The front half of a toy robot's right leg takes the drive. Datum: hip axis, seam plane; places are (outward, up) in mm.

- A sprung gear clip drives the leg. It sits 6 to 13 mm in front of the seam, with a bore that narrows from 11.04 to 10.9 mm toward the front. It carries 90 N mm in the dance. If a child forces the leg, it must click over at about 300 N mm in 30° steps.
- The leg turns on a fixed post, 7.2 mm thick at 12 mm in front of the seam and 7.45 mm at the seam.
- Rear half: two 2 × 6 mm screws from behind at (10.8, −15.5) and (−3.5, −20.5), and a 2.1 mm locating hole at (13, −30.5).
- Heel: a 22 mm wheel lies 9.3 to 13.8 mm in front of the seam, on a pressed 2 × 32 mm axle at (4.4, −47).
- Shoe: an ankle disc of 8.5 mm radius at (15, −43.8), slid in from the toe and cemented. The shoe meets the shin along the line (30.5, −36.2), (23.3, −41), (12.3, −53), (9, −58.5). A tongue of its sole reaches back between the wheels to 6.5 mm outward, 8.9 mm to each side of the seam and 55.8 to 57.2 mm below the hip.
- Yearly need: 200,000.

Everything turns on the hub. It has to fit between a post of just over 7 mm and a clip of 11 mm, and still carry notches. I give it 11.0 mm at the root, tapering to 10.9 at the tip, with twelve V notches 0.45 mm deep for the 30° steps. The bore narrows from 7.8 to 7.5 mm along with the post.

That leaves about 1.2 mm under a notch. As a tube of 10.0 by 7.6 mm it sees 300 × 5 / 654 = 2.3 MPa of shear when the clip lets go, so the jaws wear long before the hub fails.

The rest is a 1.5 mm ABS shell, moulded in one with the hub so there is no joint in the drive. Two 4 mm bosses stand 0.8 mm past the seam and enter the rear half, and a 2 mm peg lines up the shin. In the heel a boss presses on the axle outside the wheel, and a round notch takes the ankle disc.

The part in build123d (millimetres):

```python
"""Right leg front. It is drawn as the left one, with x outward, and mirrored at the end, so that outward is -x in the result; the front is -y."""

import math
from functools import cache
from build123d import *

FRONT, REAR = -1, 1  # the shells part in the plane y = 0
THIN = 1.5  # wall of the leg
DRAFT = 0.6  # bosses, ribs and bores
SHELL_DRAFT = 1.5
CORNER = THIN / 2
PILLOW = ((0, 0), (0, 0.63), (0.33, 0.98), (0.94, 1))  # the curve of a limb's edge: share of its drawing in, and of its depth
FIT = 0.1  # gap round a trapped piece
ABS_GRIP = 0.03
SMALL_SCREW = (2, 6, 3.8, 1.65)
SPIGOT = 0.8  # a boss enters the post that faces it
PEG_D = 2
NOTCHES, NOTCH_SPAN = 12, 7  # round the hub of an arm or leg; half the angle that each takes
LEG_HUB, LEG_HUB_DEPTH = ((-8.5, -19.5, 2, 0.5), (10.2, -15, 2, 0.5), (8.5, -6, 2, 0.5), (5, 5, 3, 0.5), (-4, 10, 4, 0.5), (-11.3, 4, 4, 0.5)), 6
THIGH, THIGH_DEPTH = ((-11.8, -14.2, 0.8, 0.6), (1, -13.6, 3, 0.6), (7.2, -11.8, 2.5, 0.6), (11.9, -7.6, 0.8, 2.5), (15.8, -12, 1.5, 3.6), (15.6, -20.7, 1, 0.5), (-7.6, -26.9, 2, 3.5)), 14.5
KNEE, KNEE_DEPTH = ((-7.2, -22, 0.8, 0.3), (13.2, -16.2, 0.8, 5.5), (16, -28.2, 0.8, 0.3), (-4.3, -34.6, 0.8, 3.2)), 13
SHIN, SHIN_DEPTH, SHIN_TAPER = ((-6.4, -29.9, 1.2, 0.6), (17, -22.9, 1.5, 9), (29, -37.6, 2, 4), (20, -57.3, 2, 0.4), (-5.6, -57.3, 12, 2.5)), 12.7, -0.095
SHOE = ((6, -57.4, 0.8, 0.4), (41.9, -55.9, 1, 17), (39.4, -42.2, 6, 9), (24, -35.6, 3, 5), (6, -35.5, 0.8, 0.3))
ANKLE = (15, -43.8)
ANKLE_R = 8.5
INSTEP = ((30.5, -36.2), (23.3, -41), (12.3, -53), (9, -58.5))  # where shin and shoe meet: top, notch, heel, sole
SHOE_AIM = -42  # the shoe slides on from there
LEG_SCREWS = ((10.8, -15.5), (-3.5, -20.5))
LEG_PEG = (13, -30.5)
HIP_BORE = 7.8
HIP_HUB_R, HIP_NOTCH = 5.5, 0.45
SOLE_TONGUE_X, CEMENT = (6.5, 12.5), 0.04
WHEEL = (4.4, -47)
WHEEL_R = 11
WHEEL_Y = (9.3, 13.8)
WHEEL_SLOT_TOP = -39
AXLE_D, AXLE_L = 2, 32
SECTOR_AIM = 160
SECTOR_FACE = 7
SECTOR_NOSE_AIM = 165
SECTOR_Y = LEG_HUB_DEPTH + SECTOR_FACE  # how far gear and hub stand before the seam


def slope(degrees):
    return math.tan(math.radians(degrees))


def polar(radius, degrees, about=(0, 0)):
    return about[0] + radius * math.cos(math.radians(degrees)), about[1] + radius * math.sin(math.radians(degrees))


def inset(points, by):
    """The polygon with each edge moved inward; by is one size, or one for each edge."""
    count = len(points)
    by = by if isinstance(by, list) else [by] * count
    turn = math.copysign(1, sum(a[0] * b[1] - b[0] * a[1] for a, b in zip(points, (*points[1:], points[0]))))
    lines = []
    for a, b, move in zip(points, (*points[1:], points[0]), by):
        long = math.dist(a[:2], b[:2])
        nx, nz = -turn * (b[1] - a[1]) / long, turn * (b[0] - a[0]) / long
        lines.append((nx, nz, nx * a[0] + nz * a[1] + move))
    return [((c * e - b * f) / (a * e - b * d), (a * f - c * d) / (a * e - b * d)) for (a, b, c), (d, e, f) in zip((lines[-1], *lines), lines)]


def fore(u, v, w):
    """Outlines of pieces that are pulled along y are drawn in x and z."""
    return Vector(u, w, v)


def upright(u, v, w):
    return Vector(u, v, w)


def prism(points, start, end, draft=DRAFT, frame=fore):
    """A polygon drawn at start and narrowing toward end."""
    ends = ((points, start), (inset(points, abs(end - start) * slope(draft)), end))
    return Solid.make_loft([Wire.make_polygon([frame(*p[:2], w) for p in outline]) for outline, w in ends], ruled=True)


def oblong(u0, u1, v0, v1):
    return ((u0, v0), (u1, v0), (u1, v1), (u0, v1))


def pin(at, d, start, end, draft=DRAFT, frame=fore):
    """A round boss or hole of diameter d at start, narrowing toward end (widening, if the draft is negative)."""
    base = Plane(frame(*at, start), z_dir=frame(0, 0, end - start))
    if not draft:
        return Solid.make_cylinder(d / 2, abs(end - start), base)
    return Solid.make_cone(d / 2, d / 2 - abs(end - start) * slope(draft), abs(end - start), base)


def turned(profile, axis=Axis.Z):
    """A profile of (radius, height) turned about an axis."""
    return Plane(axis.position, z_dir=axis.direction) * Solid.revolve(Face(Wire.make_polygon([(r, 0, h) for r, h in profile])), 360, Axis.Z)


def pillow(outline, depth, side, wall=0.0, taper=(0, 0), frame=fore, past=0.4):
    """Half of a cushion-shaped body: the outline lies in the parting, and each edge draws in toward the full depth.
    taper: how the depth grows along the outline's two axes. With wall: the room inside, which reaches past the parting."""
    lengths = [math.dist(a[:2], b[:2]) for a, b in zip(outline, (*outline[1:], outline[0]))]
    low, sections = -past * bool(wall), []
    for drawn, rise in PILLOW:
        moves = [wall + slope(SHELL_DRAFT) * depth * rise + max(row[3] - 0.8 * max(wall, 0), 0) * drawn for row in outline]
        points = [frame(u, v, side * (low + (depth + taper[0] * u + taper[1] * v - wall - low) * rise)) for u, v in inset(outline, moves)]
        corners = [(p + (points[i - 1] - p) * (outline[i][2] / lengths[i - 1]), p, p + (points[(i + 1) % len(points)] - p) * (outline[i][2] / lengths[i])) for i, p in enumerate(points)]
        sections.append([span for a, b in zip(corners, (*corners[1:], corners[0])) for span in (a, (a[2], b[0]))])
    ends = [Face(Wire([Edge.make_bezier(*span) for span in section])) for section in (sections[0], sections[-1])]
    return Solid(Shell([*ends, *(Face.make_bezier_surface([list(span) for span in patch]) for patch in zip(*sections))])).fix()


@cache
def leg_skin(side, wall=0.0):
    """The bodies of the left leg: hub, thigh, knee and shin."""
    return [pillow(LEG_HUB, LEG_HUB_DEPTH, side, wall), pillow(THIGH, THIGH_DEPTH, side, wall), pillow(KNEE, KNEE_DEPTH, side, wall), pillow(SHIN, SHIN_DEPTH, side, wall, (0, SHIN_TAPER))]


def trimmed(features, skin, side, frame=fore):
    """Bosses and ribs, drawn over-long, cut off where they reach the surface skin (inside the wall)."""
    with BuildPart() as outside:
        add(prism(oblong(-99, 99, -99, 199), side * 0.3, side * 99, 0, frame))
        add(skin, mode=Mode.SUBTRACT)
    with BuildPart() as inside:
        add(list(features))
        add(outside.part, mode=Mode.SUBTRACT)
    return inside.part


def seat(meet, way=1):
    """Where the screw's head bears."""
    return meet + way * (SPIGOT + 1.4)


def post(at, screw, meet, outer, frame=fore):
    return pin(at, screw[2] + 2.8, meet, outer, -DRAFT, frame)


def well(at, screw, meet, outer, frame=fore, grow=0.0):
    way = math.copysign(1, outer - meet)
    return pin(at, screw[2] + 0.4 + 2 * grow, seat(meet, way) - way * grow, outer, -DRAFT, frame)


def post_holes(at, screw, meet, outer, frame=fore):
    way = math.copysign(1, outer - meet)
    return [well(at, screw, meet, outer, frame), pin(at, screw[0] + 0.25, meet, meet + 3 * way, 0, frame), pin(at, 2 * screw[0] + 0.2, meet - way, meet + way * SPIGOT, 0, frame)]


def boss(at, screw, top, outer, frame=fore):
    return pin(at, 2 * screw[0], top, outer, -DRAFT, frame)


def stud(d, tip, root, lead=0.4):
    """A pivot along y with a lead-in at its tip; it widens toward its root."""
    long = abs(root - tip)
    return turned(((0, 0), (d / 2 - lead, 0), (d / 2, lead), (d / 2 + (long - lead) * slope(DRAFT), long), (0, long)), Axis((0, tip, 0), (0, root - tip, 0)))


def pilot(at, screw, top, bottom, frame=fore):
    """The pilot hole of a thread-forming screw, with its lead-in."""
    r, deep = 0.4 * screw[0], abs(bottom - top)
    return turned(((0, -0.1), (r + 0.4, -0.1), (r, 0.3), (r - deep * slope(DRAFT), deep), (0, deep)), Axis(frame(*at, top), frame(0, 0, bottom - top)))


def notch(radius, depth, aim):
    """A V in the rim of a hub."""
    return [polar(radius + less, aim + way * NOTCH_SPAN) for way, less in ((1, 0.05), (0, -depth), (-1, 0.05))]


def shoe_zone(grow=0.0):
    """All that lies on the toe's side of the line between shin and shoe, behind the seam."""
    return prism(inset((*INSTEP, (50, -60), (50, -30)), -grow), 0, 25)


def ankle_seat():
    """The round notch for the shoe's ankle disc, open toward the toe."""
    with BuildPart() as notch:
        with BuildSketch(Plane.XZ):
            SlotCenterPoint(polar(3, SHOE_AIM, ANKLE), ANKLE, 2 * (ANKLE_R + CEMENT))
        extrude(amount=25, both=True)
    return notch.part


def on_half(side, shape):
    """A shape drawn for the rear half, or its mirror image for the front."""
    return shape if side == REAR else shape.mirror(Plane.XZ)


def wheel_slot(side):
    """The slot in the heel; it widens toward the sole."""
    return prism(oblong(WHEEL[0] - WHEEL_R - 1, WHEEL[0] + WHEEL_R + 1, side * (WHEEL_Y[0] - 0.2), side * (WHEEL_Y[1] + 0.2)), WHEEL_SLOT_TOP, -75, -DRAFT, upright)


def sole_tongue(grow=0.0):
    """The shoe's sole reaches back between the wheels."""
    half = WHEEL_Y[0] - 0.4 + 10 * grow
    return prism(oblong(SOLE_TONGUE_X[0] - grow, SOLE_TONGUE_X[1], SHOE[0][1] + 0.2 - 20 * grow, SHOE[0][1] + 1.6 + 10 * grow), -half, half, 0)


def hip_hub():
    """The notched hub that the hip gear grips"""
    aims = [SECTOR_AIM + SECTOR_NOSE_AIM + 360 * k / NOTCHES for k in range(NOTCHES)]
    with BuildPart() as hub:
        add(stud(2 * (HIP_HUB_R - (SECTOR_FACE - 0.4) * slope(DRAFT)), -SECTOR_Y, 1 - LEG_HUB_DEPTH))
        add([prism((*notch(HIP_HUB_R, HIP_NOTCH, aim), polar(HIP_HUB_R + 1, aim)), -LEG_HUB_DEPTH, -SECTOR_Y - 1, -DRAFT) for aim in aims], mode=Mode.SUBTRACT)
    return hub.part


def leg_hollow(side):
    """The room in a leg, with rounded corners where the hub and the top of the thigh carry it."""
    hub, _, *lower = leg_skin(side, THIN)
    thigh = pillow([(*corner, max(edge, THIN + CORNER)) for *corner, edge in THIGH], THIGH_DEPTH, side, THIN)
    with BuildPart() as room:
        add(hub)
        fillet(room.faces().sort_by(Axis((0, 0, 0), (0, side, 0)))[-1].edges(), CORNER)
        add([thigh, *lower])
    return room.part


@cache
def leg_half(side):
    with BuildPart() as leg:
        add(leg_skin(side))
        add(leg_hollow(side), mode=Mode.SUBTRACT)
        add([on_half(side, shoe_zone(CEMENT)), ankle_seat(), wheel_slot(side), sole_tongue(CEMENT)], mode=Mode.SUBTRACT)
        add([pin((0, 0), HIP_BORE + 2.5, 0, side * (LEG_HUB_DEPTH - 1), -DRAFT), pin(WHEEL, 2.2 * AXLE_D, side * (WHEEL_Y[1] + 0.15), side * (AXLE_L / 2 + 0.5), 0)])
        if side == FRONT:
            add(hip_hub())
        hip_bore = pin((0, 0), HIP_BORE, LEG_HUB_DEPTH + 0.1, -1, -DRAFT) if side == REAR else pin((0, 0), HIP_BORE, 1, -SECTOR_Y - 0.1)
        add([hip_bore, pin(WHEEL, AXLE_D - ABS_GRIP, 0, side * (AXLE_L / 2 + 0.15), 0)], mode=Mode.SUBTRACT)
        add(trimmed([pin(LEG_PEG, 2 * PEG_D, 0, side * 20, -DRAFT)], pillow(SHIN, SHIN_DEPTH, side, THIN / 3, (0, SHIN_TAPER)), side))
        if side == REAR:
            add(trimmed([post(at, SMALL_SCREW, 0, THIGH_DEPTH - 0.7) for at in LEG_SCREWS], pillow(THIGH, THIGH_DEPTH, REAR, THIN / 3), REAR))
            add([pin(LEG_PEG, PEG_D + FIT, 0, 12), *(hole for at in LEG_SCREWS for hole in post_holes(at, SMALL_SCREW, 0, 20))], mode=Mode.SUBTRACT)
        else:
            add([pin(LEG_PEG, PEG_D, 0, 3), *(boss(at, SMALL_SCREW, SPIGOT, 1.2 - THIGH_DEPTH) for at in LEG_SCREWS)])
            add([pilot(at, SMALL_SCREW, SPIGOT, 2 - THIGH_DEPTH) for at in LEG_SCREWS], mode=Mode.SUBTRACT)
    return leg.part


part = leg_half(FRONT)

with BuildPart() as other:
    add(part)
    mirror(about=Plane.YZ, mode=Mode.REPLACE)

result = other.part
```
